The air outlet of a small folding fan also holds its motor. Origin: the fan's axis, z forward from the head's back, hinge towards -y. The frame round it has a 65 mm square window, corner radius 18, whose edge runs from z = 12.8 to 15. Screws of 1.7 mm at (±9.7, 36) and (±29.5, -32.5) can clamp something 1 mm thick between z = 7.7 and 8.7. The motor's 19 mm board seats at z = 14.4, with a 6 mm bearing tube reaching 3.2 mm further forward; the tube must not be squeezed. Motor and impeller weigh about 16 g and give 0.004 N·m. Two 0.6 mm leads must run hidden from the motor to behind the frame at -y, closed from behind by a 3.1 mm wide strip. The impeller is 29.5 mm in radius, its hub ending at z = 12.6. An 18.2 x 1.2 mm badge covers the centre. A 12 mm test finger must stay out. Output: 200,000 a year.

Squeezing the tube would bind its bearing, so the motor is bonded and not pressed in. The boss has a 6.15 mm hole, and 6 x π x 3.2 = 60 mm² of epoxy holds about 120 N at 2 MPa, far above the load. The board seats on the boss's end and sets the height.

The centre is a 23 mm rounded square, about the size of the rotor, so it blocks little useful air. From it run 27 ribs, 1.05 mm thick and 3 mm deep, and one of 3.1 mm towards the hinge. The wide one has a 1.3 mm channel that takes the leads side by side, and a small lug to locate the strip. At the corners, 37 mm out, the ribs are 8.3 mm apart, which leaves 7.3 mm.

A 1.2 mm flange bears behind the window's edge, and four ears on legs reach back to the screws, so no screws of its own are needed. ABS, moulded along the axis: ribs drafted both ways, channel and boss open to the back.

The model, in CadQuery:

```python
"""Front grille."""

from math import atan2, degrees, radians, tan
import cadquery as cq

WIDTH = 80
HALF = WIDTH / 2
DRAFT = 0.6
WALL = 1.2
FIT = 0.1
STRAIGHT = 14.5  # the head's rounded squares share their corner centres; each is named by its half width
WINDOW = 32.5
LIP = 12.8
FACE = 15
TOP_SCREWS, FOOT_SCREWS = [(-9.7, 36), (9.7, 36)], [(-29.5, -32.5), (29.5, -32.5)]
BOSS_Z = 8.7
EAR_T = 1
EAR_Z = BOSS_Z - EAR_T
FRONT_RIBS, FRONT_RIB_T, WIDE_RIB, CHANNEL = 28, 1.05, 3.1, 1.3
FRONT, RIB_BACK, RIB_ROUND, RIM_BACK = 19, 16, 7, 10.5
RIM_IN, DOME, FLANGE, LUG_Y = WINDOW - FIT - WALL, WINDOW - 0.6, WINDOW + 1.1, (-25, -23.4)
CENTRE, CENTRE_R, CENTRE_BACK, BADGE_D, BADGE_T = 23, 6.5, 14, 18.2, WALL
CENTRE_STRAIGHT = CENTRE / 2 - CENTRE_R
COVER_START = 10.2
COVER_KNEE = 27.5
SEAT_Z = 14.4
TUBE_D = 6
TUBE_PLAY = 0.15
SCREW_D = 1.7
BOSS_D = 4


def block(x0, x1, y0, y1, z0, z1):
    return cq.Workplane("XY", origin=(x0, y0, z0)).box(x1 - x0, y1 - y0, z1 - z0, centered=False)


def square(half, straight):
    """A rounded square with its corner centres at straight."""
    return cq.Sketch().rect(2 * half, 2 * half).vertices().fillet(half - straight)


def slab(half, z0, z1, edge=0, straight=STRAIGHT):
    """A rounded square from z0 to z1; its edge at z1 is rounded."""
    body = cq.Workplane("XY", origin=(0, 0, z0)).placeSketch(square(half, straight)).extrude(z1 - z0)
    return body.faces(">Z").edges().fillet(edge) if edge else body


def flare(half, z0, end, z1, straight=STRAIGHT):
    """A rounded square that goes from one half width at z0 to another at z1."""
    top = square(end, straight).moved(cq.Location((0, 0, z1 - z0)))
    return cq.Workplane("XY", origin=(0, 0, z0)).placeSketch(square(half, straight), top).loft(ruled=True)


def spoke(thick, angle=0):
    """A radial rib, thickest at z and drafted both ways; at angle 0 it points to the hinge."""
    start, z = BADGE_D / 2 + 0.6, RIB_BACK - 1
    root, tip = thick / 2, thick / 2 - 9 * tan(radians(DRAFT))
    return (
        cq.Workplane("YZ", origin=(start, 0, 0))
        .polyline([(root, z), (tip, z + 9), (-tip, z + 9), (-root, z), (-tip, z - 9), (tip, z - 9)])
        .close()
        .extrude(HALF)
        .rotate((0, 0, 0), (0, 0, 1), angle - 90)
    )


def disc(d, z0, z1):
    return cq.Workplane("XY", origin=(0, 0, z0)).circle(d / 2).extrude(z1 - z0)


def ear(x, y):
    """One of the front grille's four ears, which the head screws clamp between frame and rear grille."""
    high = LIP - WALL - EAR_Z
    wide = BOSS_D + 2 * high * tan(radians(DRAFT))
    return (
        cq.Workplane("XY", origin=(-4, 0, EAR_Z))
        .slot2D(8 + BOSS_D, BOSS_D)
        .workplane(offset=high)
        .slot2D(8 + wide, wide)
        .loft(ruled=True)
        .rotate((0, 0, 0), (0, 0, 1), degrees(atan2(y, x)))
        .translate((x, y, 0))
    )


def grille_room():
    """The inside of the front ribs."""
    return slab(WINDOW + 0.5, RIB_BACK - 9, RIB_BACK, edge=8)


def under_cover(beyond):
    """The room behind the wire cover's seat, which runs along the wide rib and slopes down past the blade tips."""
    top, tail, knee = RIB_BACK, LIP - WALL, COVER_KNEE
    start, end = COVER_START - beyond, FLANGE + beyond
    return (
        cq.Workplane("YZ")
        .polyline([(-start, -beyond), (-start, top), (-knee, top), (tail - top - knee, tail), (-end, tail), (-end, -beyond)])
        .close()
        .extrude(WIDE_RIB / 2 + FIT, both=True)
    )


def lead_channel():
    """Takes the motor leads side by side in the wide rib and lets them out through the rim."""
    skin = 1
    roof = slab(DOME - skin, RIM_BACK - 1, FRONT - skin, edge=RIB_ROUND - skin).union(block(-5, 5, -HALF, 0, 0, FACE - skin))
    entry = block(-CHANNEL / 2, CHANNEL / 2, -CENTRE / 2, -TUBE_D, 0, FRONT - BADGE_T - skin)
    notch = block(-1, 1, -HALF, FIT - WINDOW, 0, LIP)
    run = block(-CHANNEL / 2, CHANNEL / 2, -HALF, -BADGE_D / 2 - skin, 0, FRONT)
    return roof.intersect(run).union(entry).union(notch)


def lug():
    """Locates the wire cover."""
    x0, x1 = -WIDE_RIB / 2, -CHANNEL / 2
    y0, y1 = LUG_Y
    plane = cq.Plane(((x0 + x1) / 2, (y0 + y1) / 2, RIB_BACK + FIT), (1, 0, 0), (0, 0, -1))
    return cq.Workplane(plane).rect(x1 - x0, y1 - y0).extrude(2, taper=DRAFT)


def centre_room():
    """The hollow round the boss for the motor's bearing tube."""
    room = slab(CENTRE / 2 - WALL, LIP, FRONT - BADGE_T - WALL, straight=CENTRE_STRAIGHT)
    return room.cut(disc(TUBE_D + 3, SEAT_Z, FRONT))


outside = slab(DOME, RIM_BACK, FRONT, edge=RIB_ROUND).cut(centre_room())
dome = outside.cut(grille_room())
ribs = cq.Workplane("XY")
for i in range(1, FRONT_RIBS):
    ribs.add(spoke(FRONT_RIB_T, i * 360 / FRONT_RIBS).intersect(dome))

# each ear stands on a leg behind the flange
legs = flare(FLANGE, LIP - WALL, FLANGE + (LIP - WALL - EAR_Z) * tan(radians(DRAFT)), EAR_Z)
legs = legs.union(block(-HALF, HALF, -HALF, HALF, 0, BOSS_Z))
frame_room = flare(WINDOW - 3 * FIT, LIP, WINDOW - 3 * FIT + LIP * tan(radians(DRAFT)), 0)
mounts = cq.Workplane("XY")
for x, y in TOP_SCREWS + FOOT_SCREWS:
    screw = disc(SCREW_D + 0.3, 0, FACE).translate((x, y, 0))
    mounts.add(ear(x, y).intersect(legs).cut(frame_room).cut(screw))

# rim, with a flange behind the frame
rim = (
    slab(WINDOW - FIT, RIM_BACK, FACE)
    .union(slab(FLANGE, LIP - WALL, LIP))
    .cut(slab(RIM_IN, RIM_BACK, FACE))
)

carrier = (
    slab(CENTRE / 2, CENTRE_BACK, FRONT - 0.35, straight=CENTRE_STRAIGHT)
    .union(flare(CENTRE / 2, FRONT - 0.35, CENTRE / 2 - 1.4, FRONT, straight=CENTRE_STRAIGHT))
    .cut(disc(BADGE_D + 2 * FIT, FRONT - BADGE_T, FRONT))
    .cut(disc(TUBE_D + TUBE_PLAY, 0, FRONT))
    .cut(centre_room())
    .union(rim)
    .union(spoke(WIDE_RIB).intersect(outside))
    .union(mounts)
    .cut(lead_channel())
    .cut(under_cover(beyond=1))
    .union(lug())
)

result = carrier.union(ribs)
```
